- Locates the front lower corner of a thin ABS cover on a washing robot; the cover lifts straight up for service and must find its place again by feel.
- Datum: the axis of a 10.5 mm hole in the ledge under the cover, z = 0 on the ledge.
- The hole passes 3 mm of plastic and then 4 mm of steel.
- The cover's inner front wall is about 26 mm ahead of the axis at z = 0. It leans away by some 12 degrees going up and is turned about 8 degrees in plan; its curve has a radius of 1,500 mm.
- The ledge carries the cover's weight. A stray water jet can push sideways with 50 N.
- Wet, with detergents.
- Room: 40 mm wide, 50 mm high.
- One per machine, 60 a year.

The wall is skewed two ways, so a bracket from sheet would need an awkward compound fold. A printed block takes the angles for nothing, and in ABS it can be solvent-glued to the ABS cover.

The block is 22 mm wide and 25 mm high, and its front is cut to the wall's plane. Over 22 mm a 1,500 mm curve departs from flat by only 0.04 mm, which the glue fills, so a flat face will do. The underside is level with the ledge.

The peg is 9.6 mm across in the 10.5 mm hole, loose enough to drop in. At 11 mm long it passes both layers and stands 4 mm below the steel, and a 1.5 mm chamfer helps it find the hole. It is printed peg up, so bending pulls on the layers: 50 N at the very tip gives 550 N mm on 87 mm³, about 6 MPa, which bonded layers can stand.

The part in build123d (millimetres):

```python
"""Right shell foot."""

from functools import cache
from build123d import *

DECK_Z = 408
WALL = 3
LEDGE_Z = DECK_Z + WALL
ROOF = [(-488, 370), (-518, 520), (-532, 660), (-529, 770), (-496, 852), (-392, 934), (-210, 1034), (-72, 1098), (40, 1125),
        (150, 1131), (260, 1121), (400, 1100), (472, 1066), (498, 960), (503, 720), (498, 530), (486, 370)]
CROWN_R, FLANK_X, FLANK_Y, FLANK_Z, FLANK_PLAN_R, FLANK_R, CREASE_R = 1500, 345, 80, 670, 2000, 2650, 30
FOOT_AT = (222, -452)
X, Y, Z = Vector(1, 0, 0), Vector(0, 1, 0), Vector(0, 0, 1)
KEEP = Mode.INTERSECT
HERE = Location()


def grid(us, vs):
    return [(u, v) for u in us for v in vs]


def both(u, centre=0):
    return (centre - u, centre + u)


def block(x, y, z, mode=Mode.ADD):
    add(Solid.make_box(*(abs(b - a) for a, b in (x, y, z)), Plane((min(x), min(y), min(z)))), mode=mode)


def turned(profile, places=HERE, mode=Mode.ADD):
    """A half section (diameter, z) or (diameter, z, chamfer), revolved about the z of each place."""
    points, corners = [Vector(p[0] / 2, 0, p[1]) for p in profile], []
    for k, (p, at) in enumerate(zip(profile, points)):
        corners += [at + (points[(k + s) % len(points)] - at).normalized() * p[2] for s in (-1, 1)] if len(p) > 2 else [at]
    solid = Solid.revolve(Face(Wire.make_polygon(corners)), 360, Axis.Z)
    add([solid.moved(p) for p in (places if isinstance(places, list) else [places])], mode=mode)


def roof_section(x, inset):
    line = Edge.make_spline([Vector(x, y, z) for y, z in ROOF])
    curve = Edge.make_spline([line.position_at(k / 48) + line.tangent_at(k / 48).cross(X) * inset for k in range(49)], parameters=list(range(49)))
    return Face(Wire([curve, Edge.make_line(curve @ 1, curve @ 0)]))


@cache
def hull(inset):
    """The right half of the body, so far inside its skin: a crowned roof that meets a barrelled flank in a soft crease."""
    with BuildPart() as roof:
        loft([roof_section(x, inset + x * x / 2 / CROWN_R) for x in (-380, 0, 380)])
    with BuildSketch(Plane.XZ.offset(-FLANK_Y)) as flank:
        with Locations((FLANK_X - FLANK_R, FLANK_Z)):
            Circle(FLANK_R - inset)
        with Locations((200, FLANK_Z)):
            Rectangle(360, 1000, mode=KEEP)
    axis = Axis((FLANK_X - FLANK_PLAN_R, FLANK_Y, 0), Z)
    with BuildPart() as part:
        revolve(flank.sketch.face().rotate(axis, -25), axis=axis, revolution_arc=50)
        add(roof.part, mode=KEEP)
        block((45 - inset, 400), both(600), (392 - inset, 1200), KEEP)
        fillet([e for e in part.edges() if e.bounding_box().min.X > 150 and e.bounding_box().max.Z > 400], CREASE_R - inset)
    return part.part


@cache
def make_right_shell_foot():
    """Glued inside the cover's front corner; its peg drops into the hole in the ledge.
    Drawn where it sits in the machine: the hole's axis at x = 222, y = -452, the ledge at z = 411, the front toward -y."""
    xs, zs = both(11, FOOT_AT[0]), (LEDGE_Z, LEDGE_Z + 25)
    a, b, c = (min((p for p, _ in hull(WALL).find_intersection_points(Axis((x, 0, z), Y))), key=lambda p: p.Y) for x, z in grid(xs, zs)[:3])
    with BuildPart() as part:
        block(xs, (b.Y + 1, FOOT_AT[1] + 10), zs)
        split(bisect_by=Plane(a + Y * 0.05, z_dir=(b - a).cross(c - a)))
        turned([(0, 0), (9.6, 0), (9.6, -11, 1.5), (0, -11)], Pos(*FOOT_AT, LEDGE_Z))
    return part.part


result = make_right_shell_foot()
```
